The lower body of a robot's electric screwdriver holds the spindle and fixes the tool to its carrier plate. Heights are from that plate's underside.

The plate is 15 thick with a 36.5 bore, and has an M6 locking screw at 7.5 and 195°. Above it come an M36x1.5 ring nut, 15 to 30, and a sleeve with the same thread, 30 to 42. A torque transducer stands on your top face at 42, driven by two 3 mm dogs on a 26.5 circle at 90° and 270°, 4 deep.

The spindle runs in two 12x21x5 bearings, at 37 to 42 and at -129 to -124, outer rings pressed in; between them it is 14 across. The chuck begins 1 mm below.

Loads: 12 N m, and a hand's 150 N sideways at 359. To enter workpieces, the lowest 45 mm must stay under 35 across. Indoors; 800 a year.

I turn this from 7075-T6. The dogs press each hole with 12 / 0.0265 / (3 x 4) = 38 MPa, which it bears easily.

One M36x1.5 thread serves both nut and sleeve. Below it a 36.46 pilot centres the nose in the plate, and a 43 mm shoulder bears on the underside. A shallow seat takes the locking screw. The hand gives 150 x 0.344 = 52 N m at the plate, 15 MPa in the thread's core.

From the shoulder the body stays 43 across for 45 mm, tapers to 32 at 81 below the plate, and ends at 30. The last 48 mm are therefore within the room for workpieces, with 4.5 mm of wall round the lower bearing.

Both bearing seats are 20.99, a light press, and open at the ends. The 19 mm bore between them gives each ring a shoulder and clears the spindle by 2.5 mm.

The model, in CadQuery:

```python
"""Nose. z = 0 is the carrier plate's top, 15 above the underside that the brief measures from."""

import cadquery as cq

PLAY = 0.04
SEAT = 0.01
EDGE = 0.3
POINT = 0.3  # a 118 degree point's length over the drill's diameter
BEARINGS = {"6801": (12, 21, 5)}
PLATE_T = 15
SLEEVE_M = 36
SLEEVE_L = 12
RELIEF = 3
NOSE = [(43, -60), (32, -96), (30, -144)]
NOSE_END, NOSE_BORE = NOSE[-1][1], 19
COLLAR_H = 15
NOSE_TOP = COLLAR_H + SLEEVE_L
DOG_PCD = 26.5
DOG_D = 3


def half_section(points):
    """Half the section of a round piece, from corners (diameter, z); a third size is a chamfer."""
    corners = [(p[0] / 2, p[1]) for p in points]
    section = cq.Sketch().polygon(corners + corners[:1])
    for d, z, size in (p for p in points if len(p) == 3):
        section = section.vertices(cq.selectors.NearestToPointSelector((d / 2, z, 0))).chamfer(size).reset()
    return section


def cutter(d, depth):
    """A drilled hole's shape, with its mouth at the origin and z out of the metal."""
    return (
        cq.Workplane("XZ")
        .polyline([(0, 0), (d / 2, 0), (d / 2, -depth), (0, -depth - POINT * d)])
        .close()
        .revolve(360, (0, 0, 0), (0, 1, 0))
    )


LOCK_ANGLE = 195
NOSE_PILOT = SLEEVE_M + 0.5 - PLAY

seat, width = BEARINGS["6801"][1] - SEAT, BEARINGS["6801"][2]
section = half_section([
    (seat, NOSE_TOP, EDGE), (SLEEVE_M, NOSE_TOP, 1), (SLEEVE_M, -RELIEF), (NOSE_PILOT, -RELIEF - 1), (NOSE_PILOT, -PLATE_T), (NOSE[0][0], -PLATE_T, EDGE), *NOSE[:2], (*NOSE[2], 1),
    (seat, NOSE_END, EDGE), (seat, NOSE_END + width), (NOSE_BORE, NOSE_END + width), (NOSE_BORE, NOSE_TOP - width), (seat, NOSE_TOP - width)])
piece = cq.Workplane("XZ").placeSketch(section).revolve(360, (0, 0, 0), (0, 1, 0))

# transducer dogs
dog = cutter(DOG_D, 5)
for y in (DOG_PCD / 2, -DOG_PCD / 2):
    piece = piece.cut(dog.translate((0, y, NOSE_TOP)))

# lock screw seat
lock_seat = (
    cutter(6.1, 0.8)
    .rotate((0, 0, 0), (0, 1, 0), 90)
    .translate((NOSE_PILOT / 2, 0, -PLATE_T / 2))
    .rotate((0, 0, 0), (0, 0, 1), LOCK_ANGLE)
)
piece = piece.cut(lock_seat)

result = piece
```
